- Pivot of a robot's tilting screen head. Datum: the shaft's middle; places along its axis, mm.
- Two plain bushes, bore 8, flanges outward, from 17.5 to 23 on each side. The shaft must not wander between them.
- Slip ring of the drive gear: bore 8, from +25 to +33; it needs a full round seat and passes 1 N m.
- Angle sensor's rotor: D-shaped bore, 8 with 6.5 across the flat, from −31.5 to −24.5.
- Head: one M4 screw at +47.5 and one at −47.5, on seats 2.5 from the axis; it must turn with the shaft. Its pocket ends at ±54.
- Load: someone leans on the screen's side edge, 131 N at the nearer screw.
- Indoors, no oil. 20,000 a year.

Everything here fits a plain 8 mm diameter, so the shaft is cut from bar, 106 mm long, and ground for the bushes and the slip ring. Stainless 303 cuts freely and needs no plating, which would alter the fits.

Two grooves take standard clips just outside the bush flanges and hold the shaft endways. They are the weakest place, at 6 mm diameter. Under the lean they see 131 × 24.4 / 21.2 = 151 MPa, below the steel's yield strength of at least 190 MPa.

Flats at both ends, 6.5 mm across, lie in one plane. They turn the sensor's rotor and seat the head, so torque goes through flat faces and the screws only clamp. On the gear's side the flat starts at +34, which leaves the slip ring its round seat. The M4 threads run right through.

The model, in CadQuery:

```python
"""Tilt shaft. Along z. The flats toward +x turn the angle sensor and carry the head, which is screwed to them from inside its bowl."""

import math
import cadquery as cq

SHAFT_D = 8
TILT_SHAFT_X = 53
TILT_FLAT = 6.5
TILT_SCREW_X = 47.5
CLIP_D = 6
CLIP_T = 0.7
CLIPS_X = (-23.9, 23.1)
FLATS_X = (-23.9, 34)
SIDES = (1, -1)


shaft = (
    cq.Workplane("XY")
    .circle(SHAFT_D / 2)
    .extrude(TILT_SHAFT_X, both=True)
    .edges("%CIRCLE")
    .chamfer(0.5)
)
for z in CLIPS_X:  # grooves for DIN 6799 clips
    shaft = shaft.cut(
        cq.Workplane("XY", origin=(0, 0, z)).circle(SHAFT_D).circle(CLIP_D / 2).extrude(CLIP_T + 0.1)
    )
for z in FLATS_X:
    shaft = shaft.cut(
        cq.Workplane("XY", origin=(TILT_FLAT, 0, z + math.copysign(TILT_SHAFT_X / 2, z)))
        .box(SHAFT_D, SHAFT_D, TILT_SHAFT_X)
    )
shaft = shaft.cut(
    cq.Workplane("YZ")
    .pushPoints([(0, s * TILT_SCREW_X) for s in SIDES])
    .circle(4 / 2)
    .extrude(SHAFT_D, both=True)
)

result = shaft
```
